Background: the cover encloses the encoder and wiring at the back of a servo motor that gets splashed and knocked about. Datum: its rim; y is up.

Requirements:
- Sit on a gasket, 0.4 mm when pressed, over a 7 mm plate: 86 mm square, with corners recessed to 28.5 mm (top and bottom) and 29 mm (sides) from the centre lines.
- Four M4 × 25 screws at (±36.5, ±23) pass through cover and plate and need at least 8 mm of thread in the housing beyond.
- Hold two cable glands on top, M20 × 1.5 and M16 × 1.5, with seats of 26 and 22 mm.
- Clear wire loops that reach 43 mm behind the plate.
- Stay within 65 mm behind the plate.
- Tool opens in one direction, without side slides.
- 5,000 a year.

I make this a die casting in A380, with walls of 2.5 mm and 2° of draft toward the closed end. It is 47.6 mm long, which leaves the wire loops about 2.5 mm.

Glands need thread, so the top wall starts at 5 mm. After draft and spot facing about 4.4 mm remains at their centres, roughly three turns. These holes lie across the tool's opening direction, so they are machined. With both glands 13.5 mm from the middle, the two spot faces would clear each other by 3 mm, but the 26 mm one would run about 0.8 mm off the rounded edge of the top lobe, and that seat wouldn't be whole. So the M16 gland sits at x = −13.5 mm and the M20 gland at x = 12.5 mm. The 26 mm seat then ends about 0.2 mm short of the rounding, and the spot faces still clear each other by 2 mm.

Screws running the full length would be springy, which helps them keep their preload as the gasket settles, but they would be about 60 mm long and each would need a boss and a deep hole. Instead the rim has a foot 12 mm high, and behind it the side lobes narrow from about 29 to 17 mm half width. That opens a straight path for the key. The heads sit 7.6 mm above the rim, which puts 25 − 7.6 − 0.4 − 7 = 10 mm of thread into the housing.

CAD program (CadQuery, mm):

```python
"""Cover."""

import math
import cadquery as cq

FLANGE_T = 8
BODY_HALF, TOP_HALF, SIDE_HALF = 43, 28.5, 29  # half the size across the flats, and half the width of the top and side lobes
LOBE_R, RECESS_R = 4, 5
HOUSING_L = 79.5
PLATE_T = 7
COVER_L, COVER_FOOT, COVER_SIDE_HALF, COVER_EDGE_R, FOOT_EDGE_R = 47.6, 12, 17.5, 2.5, 1.5
COVER_DRAFT = 2
CAST_FILLET = 1.2
COVER_SCREW_X, COVER_SCREW_Y, COVER_SINK_D, COVER_SINK = 36.5, 23, 7.6, 4.4
M4_CLEAR = 4.5
GASKET_GAP = 0.4
COVER_WALL, COVER_TOP_WALL = 2.5, 5
GLAND_DEPTH = 118.5
GLAND_SEAT = 41.6
GLAND_THREAD_L = 6
# The M20 gland stands 1 mm nearer the middle, so that its seat stays clear of the top lobe's rounding.
FEEDBACK_GLAND = dict(x=12.5, thread=20, spot=26, af=22, cap=20, neck=2, height=17.5, cable=10)
POWER_GLAND = dict(x=-13.5, thread=16, spot=22, af=18, cap=16.6, neck=0.5, height=15, cable=8)
PLATE_AT = FLANGE_T + HOUSING_L
PLATE_BACK = PLATE_AT + PLATE_T
COVER_AT = PLATE_BACK + GASKET_GAP


def slope(angle):
    return math.tan(math.radians(angle))


def corners(x, y):
    return [(x, y), (-x, y), (-x, -y), (x, -y)]


def drafted_cross(side, top, bottom, lobe_x, lobe_y, start, end, lobe_r, recess_r):
    """A length of the cover, outside or inside: the section, given at the rim, drafted and rounded."""
    lean = start * slope(COVER_DRAFT)
    across = (
        cq.Workplane("XY", origin=(0, 0, start))
        .rect(2 * (side - lean), 2 * (lobe_y - lean))
        .extrude(end - start, taper=COVER_DRAFT)
    )
    upright = (
        cq.Workplane("XY", origin=(0, (top - bottom) / 2, start))
        .rect(2 * (lobe_x - lean), top + bottom - 2 * lean)
        .extrude(end - start, taper=COVER_DRAFT)
    )

    def is_upright(edge):
        return abs(edge.tangentAt(0).z) > 0.9

    def in_recess(edge):
        return abs(edge.Center().x) < lobe_x + 1 and abs(edge.Center().y) < lobe_y + 1

    return (
        across.union(upright)
        .edges().filter(lambda e: is_upright(e) and not in_recess(e)).fillet(lobe_r)
        .edges().filter(lambda e: is_upright(e) and in_recess(e)).fillet(recess_r)
    )


COVER_INSIDE = (BODY_HALF - COVER_WALL, BODY_HALF - COVER_TOP_WALL, BODY_HALF - COVER_WALL, TOP_HALF - COVER_WALL, COVER_SIDE_HALF - COVER_WALL)
COVER_INSIDE_R = (LOBE_R - COVER_WALL, RECESS_R + COVER_WALL)

outside = (BODY_HALF, BODY_HALF, BODY_HALF, TOP_HALF)
foot = drafted_cross(*outside, SIDE_HALF, 0, COVER_FOOT, LOBE_R, RECESS_R).edges(">Z").fillet(FOOT_EDGE_R)
body = drafted_cross(*outside, COVER_SIDE_HALF, COVER_FOOT - FOOT_EDGE_R - 1, COVER_L, LOBE_R, RECESS_R)
inside = drafted_cross(*COVER_INSIDE, 0, COVER_L - COVER_WALL, *COVER_INSIDE_R).edges(">Z").fillet(CAST_FILLET)

cover = (
    foot.union(body)
    .edges(">Z").fillet(COVER_EDGE_R)
    .cut(inside)
    .copyWorkplane(cq.Workplane("XY", origin=(0, 0, COVER_FOOT)))
    .pushPoints(corners(COVER_SCREW_X, COVER_SCREW_Y))
    .cboreHole(M4_CLEAR, COVER_SINK_D, COVER_SINK)
)

# spot faces and tapped holes for the glands, M20 x 1.5 and M16 x 1.5
for gland in (FEEDBACK_GLAND, POWER_GLAND):
    seat = cq.Workplane("XZ", origin=(gland["x"], GLAND_SEAT, GLAND_DEPTH - COVER_AT))
    cover = cover.cut(seat.circle(gland["spot"] / 2).extrude(-COVER_TOP_WALL))
    cover = cover.cut(seat.circle(gland["thread"] / 2).extrude(GLAND_THREAD_L))

result = cover
```
